Upright of a loading station for steel tube; 360 a year.

Heights are from the floor, the rest from the upright's own axis.

- Foot plate: top face at 110. Its levelling studs stand 118 to each side, with 30 mm nuts.
- Top beam: underside at 875, 120 wide. It stops beside the upright, over which a chain turns, down to 879.
- Cross beam: 120 square, centred at 440, meets one side.
- From 810 upward, two cheek plates lie against it, their inner faces 120 apart.
- A rack hangs on a flange at height 310, 100 x 160, on a side face. Its props stand on the beam that is bolted there, up to 335 from the upright's axis.
- Load: 10 kN through that flange, when a 2 t bundle is set down by crane.
- Dusty hall, occasional knocks.

The cheeks fix one width at 120, and the cross beam asks for the same on the side it meets. A square hollow section of 120 x 120 x 5 in S235 therefore fits every neighbour face to face. It is sawn square to 765 mm, from the foot plate to the level of the top beam's underside, just below the chain, and needs no other work.

The rack's 10 kN comes down at most 335 mm off the axis, and the bolted flange passes its moment on. Even if the beam's far end gave no help, that would be 3,350,000 / 80,900 = 41 N/mm² of bending, plus 10,000 / 2,240 = 4 N/mm² of compression, about a fifth of the steel's yield strength of 235. The 5 mm wall is thus well above what strength needs, which suits a post that takes knocks and has welds on several sides.

The levelling nuts stay about 40 mm clear of its faces, enough for a spanner.

The part in CadQuery (millimetres):

```python
"""Stand. Its foot is at z = 0, which lies 110 above the floor."""

import cadquery as cq

STAND = (120, 120, 5)
STAND_TOP = 875
STAND_PLATE = (330, 130, 15)
STAND_PLATE_Z = 95
POST_FOOT = STAND_PLATE_Z + STAND_PLATE[2]


def plain_tube(section, length):
    """An upright hollow section from the origin: its width lies along x."""
    width, height, wall = section
    outer = cq.Workplane("XY").rect(width, height).extrude(length).edges("|Z").fillet(2 * wall)
    bore = (
        cq.Workplane("XY")
        .rect(width - 2 * wall, height - 2 * wall)
        .extrude(length)
        .edges("|Z")
        .fillet(wall)
    )
    return outer.cut(bore)


def make_stand():
    return plain_tube(STAND, STAND_TOP - POST_FOOT)


result = make_stand()
```
